A status lamp sits under the bow deck of a survey boat. This window covers its slot, lets the light out and keeps the water from coming in.

- Slot in the deck: 10 x 66 mm with 4.5 mm corners, long side across the boat.
- The lamp's lens ends 1 mm below the deck's surface.
- The window must seal to the deck. The free space round the slot is about 29 mm fore and aft by 100 mm across, and its fore edge is rounded by 6 mm; an antenna's flange starts 16 mm aft of the slot's middle.
- The lamp is to be inconspicuous when unlit, and gives off 1 W.
- Sun, salt spray, and hands that grip the bow.
- 150 a year.

Since the window only has to pass light and carry a bead of sealant, a flat piece is enough. Smoked acrylic hides the unlit lamp and stands the sun. It is cut from 1.5 mm sheet, with no tool.

At 20 x 84 mm it laps the slot by 5 mm along the long sides and 9 mm at the ends, which gives the sealant a continuous land. Its aft edge stays 6 mm short of the antenna's flange. Its fore edge reaches about 2 mm over the deck's rounding, where the sealant fills a gap of 0.3 mm. The corners are rounded by 2 mm, so that a hand or a rope doesn't catch on them. The sheet lies on the deck and not in it, so the slot needs no machined step.

CAD program (CadQuery, mm):

```python
"""Nose window."""

import cadquery as cq

WINDOW_SIZE = (20, 84)
WINDOW_T = 1.5

window = (
    cq.Workplane("XY")
    .rect(*WINDOW_SIZE)
    .extrude(WINDOW_T)
    .edges("|Z")
    .fillet(2)
)

result = window
```
